An upright servo motor stands on a robot's turning column, where people and hoists pass close by. Something must shield its open side from knocks.

- Datum: the column's axis, x forward, heights from two raised seats on the column's top.
- The seats have M8 threads at x = −30 and 60, y = 158 mm.
- The motor fills x = −240 to −60 and y = ±90, and stands 244 mm high.
- Its power lead, 17 mm thick, comes past x = −108, y = 115, height 189, leaves over the guarded side at about x = −130, y = 130, height 188, and must not rub.
- Expect a person leaning with 200 N on the top edge.
- The guard turns with the column and must come off with the motor in place.
- Coolant mist. 20 a year.

The threads lie ahead of the motor, so the guard has to reach back from them. I fold an L from 4 mm mild steel: a foot 150 × 50 mm on the two seats, and a wall at y = 128 that starts 38 mm off the motor's side. Above the fold the wall runs back to x = −255, past the motor's rear face.

It rises to 204 mm near the column's axis. Toward the rear its top slopes down, over a corner 180 mm high at x = −60, and at x = −108 it is about 157 mm high. The power lead's middle lies 32 mm above that edge and 13 mm inside the wall, so its skin is over 20 mm off. With that corner at 207 mm the skin would be only some 8 mm off, and a loose lead can sag that far and rub on the cut edge. The motor's upper part stays open, which I accept for the lead's sake.

With 200 N at the top, the fold sees 200 × 204 / (150 × 4² / 6) = 102 MPa, well inside S235. The wall's corners are rounded to R16 for people's sake. So are the foot's two outer corners, which point toward whoever passes and would catch them if they were square. It is laser-cut, folded once and powder-coated.

The model, in CadQuery:

```python
"""Motor guard."""

import cadquery as cq

CLEAR = {3: 3.4, 4: 4.5, 5: 5.5, 6: 6.6, 8: 9, 10: 11, 12: 13.5, 16: 17.5, 20: 22}
DISC_TOP = 390
GUARD_Y, GUARD_SHEET, GUARD_FOOT, GUARD_Z = 128, 4, 50, DISC_TOP + 3
GUARD_OUTLINE = [(-255, GUARD_Z), (90, GUARD_Z), (90, 520), (30, 600), (-60, 573), (-255, 480)]  # low enough at x = -60 to clear the motor's power lead
GUARD_SCREWS = [(-30, GUARD_Y + 30), (60, GUARD_Y + 30)]


def make_motor_guard():
    """Stands beside the servo motor. x and y count from the column's axis; the seats are at z = 393."""
    x0, x1 = GUARD_SCREWS[0][0] - 30, GUARD_OUTLINE[1][0]
    bend = GUARD_Z + 2 * GUARD_SHEET
    inner_y, inner_z = GUARD_Y + GUARD_SHEET, GUARD_Z + GUARD_SHEET
    bend_y = GUARD_Y + 2 * GUARD_SHEET
    foot = (
        cq.Workplane("YZ", origin=(x0, 0, 0))
        .moveTo(GUARD_Y, bend + 10)
        .lineTo(GUARD_Y, bend)
        .tangentArcPoint((bend_y, GUARD_Z), relative=False)
        .lineTo(GUARD_Y + GUARD_FOOT, GUARD_Z)
        .lineTo(GUARD_Y + GUARD_FOOT, inner_z)
        .lineTo(bend_y, inner_z)
        .tangentArcPoint((inner_y, bend), relative=False)
        .lineTo(inner_y, bend + 10)
        .close()
        .extrude(x1 - x0)
        .edges("|Z and >Y")
        .fillet(16)  # the foot's outer corners
        .copyWorkplane(cq.Workplane("XY", origin=(0, 0, inner_z)))
        .pushPoints(GUARD_SCREWS)
        .hole(CLEAR[8], GUARD_SHEET)
    )
    plate = (
        cq.Workplane("XZ", origin=(0, GUARD_Y, 0))
        .polyline([(x, max(z, bend + 10)) for x, z in GUARD_OUTLINE])
        .close()
        .extrude(-GUARD_SHEET)
        .edges("|Y exc (>X and <Z)")
        .fillet(16)
    )
    return foot.union(plate)


result = make_motor_guard()
```
